- The airtight hull of a touch-sensing pad on the right half of a robot's upper arm, just above the shoulder. Foam is poured into it later.
- Datum: shoulder axis and the arm's middle plane; x forward, y left, z up the arm.
- Arm inside: keep 108 x 168 mm free, centred. The matching pad meets this one at y = 0; the next pad starts at z = 220.
- The shoulder's cheeks reach 84 mm round the axis, outside y = ±55. Below it they run down into the column, whose back spreads to x = -97 at z = -110 with the arm upright. The arm's own hub, 82 mm in radius, lies between the cheeks. The arm tilts from -100° to 110° between them. Fingers must not get in there.
- Carrier at (0, -78, 160): the hull's lip, 1.6 mm thick, snaps on over a foam gasket, 9 mm off the arm, round a 45 x 29 opening, long side along x.
- Steel discs, 16 mm, on the inner walls at x = ±54, y = -15, z = 130 and 195.
- 400 Pa inside; a lamp in the carrier must show through.
- Outside within x = ±100 and y = -120.
- 300 a year; the shop cannot print soft plastics.

The hull is closed but for one 45 x 29 mm hole, and no solid core could leave through that. I have it rotationally moulded in soft PVC as a shut bladder and cut open afterwards. The wall is 1.6 mm, as the carrier's groove asks, and white PVC lets the lamp shine through.

The section is half of a crowned 178 x 214 mm cushion round the arm's free room. That gives 35 mm of pad in front and behind and 23 mm at the side. It stops 1.5 mm short of the middle plane and at z = 214, 6 mm below the next pad.

At the side the lower edge stays at z = 99, 15 mm clear of the cheeks' round. Near the middle, tongues reach down to z = 60 between the cheeks, to keep out fingers. Their flanks run straight down at y = -51, 4 mm inside the cheeks, and they keep 7 mm off the hub. Behind, the outer edge rises further, for the arm leaning back; fully back, it passes the column by about 4 mm.

Narrower tongues would not keep fingers out: with flanks that end at y = -44 in front and -42 behind, 11 and 13 mm stay open beside their feet. The corners over the tongues are rounded by only 4 mm. Behind, a rounding of 14 mm would hang 4 mm down at y = -55, and touch the cheek with the arm fully back.

Round the opening the inner wall is sunk to the carrier's level. Outer edges are rounded by about 5 mm.

The part in CadQuery (millimetres):

```python
"""Lower pad."""

import math
import cadquery as cq

HUB_R = 82
LINK_SIDE = 78
HULL, PAD_GAP, PAD_EDGE, SEAM = 1.6, 6, 5, 1.5  # wall, room beneath, edge radius, half of a seam
LINK_PAD, LINK_PAD_ROOM = (178, 214), (108, 168)
LOWER_PAD_Z, TONGUE_SIDE = (60, 99, 214), 51  # the tongues' flanks lie 4 inside the shoulder's cheeks
CARRIER = (45, 29)
CARRIER_R = 5
CARRIER_H = 12.5
LIP_Z = 9


def oblong(w, h, r):
    return cq.Sketch().rect(w, h).vertices().fillet(r)


def cushion(w, h, crown_w, crown_h, r):
    """A rounded outline whose four sides are crowned."""
    a, b = w / 2 - crown_w, h / 2 - crown_h
    sketch = cq.Sketch()
    for s in (1, -1):
        sketch = sketch.arc((s * a, -s * b), (s * w / 2, 0.0), (s * a, s * b))
        sketch = sketch.arc((s * a, s * b), (0.0, s * h / 2), (-s * a, s * b))
    return sketch.assemble().vertices().fillet(r)


def sharp(part):
    """The edges at which two faces meet at an angle."""
    shape = part.val()

    def bent(edge):
        middle = edge.positionAt(0.5)
        normals = [face.normalAt(middle) for face in edge.ancestors(shape, "Face").Faces()]
        return len(normals) == 2 and math.degrees(normals[0].getAngle(normals[1])) > 20

    return part.edges().filter(bent)


def station(depth):
    """The pad's seat on the link, looking outward, at a height above the link's side."""
    return cq.Workplane("XZ", origin=(0, -LINK_SIDE - depth, 160))


def link_pad(w, z0, z1):
    room = cq.Workplane("XY").placeSketch(
        oblong(LINK_PAD_ROOM[0] + 2 * w, LINK_PAD_ROOM[1] + 2 * w, 20 + w)
    ).extrude(300)
    other_half = cq.Workplane("XY").box(300, 300, 300, centered=(True, False, False)).translate((0, -SEAM - w, 0))
    return (
        cq.Workplane("XY", origin=(0, 0, z0))
        .placeSketch(cushion(LINK_PAD[0] - 2 * w, LINK_PAD[1] - 2 * w, 7, 5, 38 - w))
        .extrude(z1 - z0)
        .cut(room)
        .cut(other_half)
    )


def lower_pad(w=0):
    tongue, hem, top = LOWER_PAD_Z
    nearest = cq.selectors.NearestToPointSelector
    # the arm leans back with its tongue between the cheeks, and the hem rises over them
    column_room = (
        cq.Workplane("XZ", origin=(w / 5, w - TONGUE_SIDE, hem + w))
        .polyline([(120, -hem), (120, 0), (-48, 0), (-120, 29), (-120, -hem)])
        .close()
        .extrude(120)
        .edges(nearest((w / 5 - 48, w - TONGUE_SIDE - 60, hem + w)))
        .fillet(30)
    )
    pad = (
        link_pad(w, tongue + w, top - w)
        .cut(column_room)
        .edges(nearest((72, -TONGUE_SIDE, hem)) + nearest((-72, -TONGUE_SIDE, hem + 10)))
        .fillet(4 + w)  # over the tongues, and clear of the cheek
    )
    pad = sharp(pad).fillet(PAD_EDGE - w)
    hub_room = cq.Workplane("XZ", origin=(0, 10, 0)).circle(HUB_R + 7 + w).extrude(110)
    return pad.cut(hub_room)


def carrier_recess(w):
    """Sinks a pad's inner wall to the level of the gasket."""
    return (
        station(PAD_GAP - 1)
        .placeSketch(oblong(CARRIER[0] + 18 + 2.8 * w, CARRIER[1] + 18 + 2.8 * w, 14 + 1.4 * w))
        .extrude(LIP_Z + w - (PAD_GAP - 1), taper=45)
    )


def pad_body(w=0):
    return lower_pad(w).cut(carrier_recess(w))


def pad_opening():
    """The only opening in a hull; it snaps over the carrier's bead."""
    return station(PAD_GAP).placeSketch(oblong(*CARRIER, CARRIER_R)).extrude(CARRIER_H - PAD_GAP)


result = pad_body().cut(pad_opening()).cut(pad_body(HULL))
```
